A robot's swivel has to turn ±180° and be stopped at ±181°, so its stop has to move. Please design the loose piece that slides in the base and is pushed by the turret.

**Slot:** 135 mm long, 30.4 mm wide and 12.4 mm deep, tangential at 144 mm radius. Lips over both long edges leave a 22 mm gap between them.

**Turret:** at 0° its block stands diametrically opposite the slot's middle. The block measures 56 mm over its two end pads, at the same radius. The pads span 40 to 56 mm above the slot's floor, and other turning parts pass at 59 mm.

**Load:** the drive's peak of 1,800 N m, without yielding. A full-speed crash brings about 1,100 J. The piece may then be scrapped, but the base must survive.

It lives in a closed, lightly oiled bay. We build 400 robots a year.

At 181° the block's middle is 2.5 mm past the slot's middle, and its pad reaches 28 mm further. The slot's 135 mm therefore leave 74 mm for shoe length plus tooth length. I take 50 for the shoe and 24 for the tooth, which gives 42.5 mm of travel each way.

The shoe is 30 mm wide and 12 mm thick, with 0.4 mm of play in the slot, and each lip holds it down over 4 mm. The tooth is 20 mm wide in the 22 mm gap and 44 mm high. Its top, at 56 mm, is level with the pads' upper edge.

The peak is 1,800 / 0.144 = 12.5 kN, acting 36 mm above the shoe. Root stress is 12,500 × 36 / (20 × 24² / 6) = 234 MPa. S355 bears that, and being soft, it can bend in a crash instead of snapping.

The tooth's full plastic moment is about 345 × 20 × 24² / 4 = 1.0 kN m, so 1,100 J bend it by some 63°. Sharp corners at its root would start a tear, so the feet of its two end faces have a 5 mm radius. The side shoulders run the shoe's whole 50 mm, so that the radii stay within the tooth's 20 mm width and clear the lips.

The piece is sawn from bright bar, and four milled shoulders leave the tooth standing.

CAD program (build123d, mm):

```python
"""Stop dog."""

import math
from dataclasses import dataclass
from build123d import *

RIGHT, LEFT, REAR, FRONT, UP, DOWN = (Vector(v) for v in ((1, 0, 0), (-1, 0, 0), (0, 1, 0), (0, -1, 0), (0, 0, 1), (0, 0, -1)))


def closed(plane, bends):
    """A face bounded by arcs or corners, each a tuple of three points or one, with straight lines between them."""
    edges = []
    for bend, following in zip(bends, bends[1:] + bends[:1]):
        if len(bend) == 3:
            edges.append(Edge.make_three_point_arc(*bend))
        if (following[0] - bend[-1]).length > 1e-6:
            edges.append(Edge.make_line(bend[-1], following[0]))
    face = Face(Wire(edges))
    return (face if face.normal_at().Z > 0 else -face).moved(Location(plane))


def outline(plane, corners):
    """A polygon through (u, v), or (u, v, radius) where the corner is rounded."""
    points, bends = [Vector(*c[:2]) for c in corners], []
    for k, (corner, p) in enumerate(zip(corners, points)):
        if len(corner) < 3 or corner[2] <= 0:
            bends.append((p,))
            continue
        a, b = (points[k - 1] - p).normalized(), (points[(k + 1) % len(points)] - p).normalized()
        half = math.acos(a.dot(b)) / 2
        run = corner[2] / math.tan(half)
        bends.append((p + a * run, p + (a + b).normalized() * corner[2] * (1 / math.sin(half) - 1), p + b * run))
    return closed(plane, bends)


def box(u0, u1, v0, v1, r=0):
    return [(u0, v0, r), (u1, v0, r), (u1, v1, r), (u0, v1, r)]


def pad(sketch, height, r=0, draft=0, foot=0):
    """An extrusion with draft, rounded by r at its far end and by foot at its near end; a negative height goes the other way."""
    sketch = sketch if height > 0 else -sketch
    way = sketch.normal_at()
    solid = Solid.extrude_taper(sketch, way * abs(height), draft) if draft else Solid.extrude(sketch, way * abs(height))
    for radius, end in ((r, -1), (foot, 0)):
        if radius:
            ends = sorted((f for f in solid.faces() if abs(f.normal_at().dot(way)) > 0.999), key=lambda f: f.center().dot(way))
            solid = solid.fillet(radius, ends[end].edges())
    return solid


@dataclass(frozen=True)
class Shoulder:
    """A milled step that runs out at both ends: `at` is the middle of its inside corner, which r rounds, and it is open the way `out`."""
    name: str
    at: tuple
    way: Vector
    out: Vector
    length: float
    width: float
    depth: float
    r: float = 0

    def solids(self):
        step = pad(outline(Plane(self.at, self.out, self.way), box(0, self.width, -self.length / 2, self.length / 2)), self.depth)
        return [step.fillet(self.r, [e for e in step.edges() if (e.position_at(0.5) - self.at).length < 1e-6]) if self.r else step]


def machine(cuts):
    """Takes the features off the part that is being built."""
    if cuts:
        add([solid for cut in cuts for solid in cut.solids()], mode=Mode.SUBTRACT)


DOG_SHOE = (50, 30, 12)
DOG_TOOTH = (24, 20, 44)
DOG_FOOT = 5  # radius at the feet of the tooth's end faces, against a tear when a crash bends it; the side shoulders keep it clear of the lips
DOG_CUTS = [*(Shoulder("end of the tooth", out * DOG_TOOTH[0] / 2 + UP * DOG_SHOE[2], UP, out, DOG_SHOE[1], (DOG_SHOE[0] - DOG_TOOTH[0]) / 2, DOG_TOOTH[2], DOG_FOOT) for out in (LEFT, RIGHT)),
            *(Shoulder("side of the tooth", out * DOG_TOOTH[1] / 2 + UP * DOG_SHOE[2], UP, out, DOG_SHOE[0], (DOG_SHOE[1] - DOG_TOOTH[1]) / 2, DOG_TOOTH[2]) for out in (FRONT, REAR))]

with BuildPart() as dog:
    Box(*DOG_SHOE[:2], DOG_SHOE[2] + DOG_TOOTH[2], align=(Align.CENTER, Align.CENTER, Align.MIN))
    machine(DOG_CUTS)

result = dog.part
```
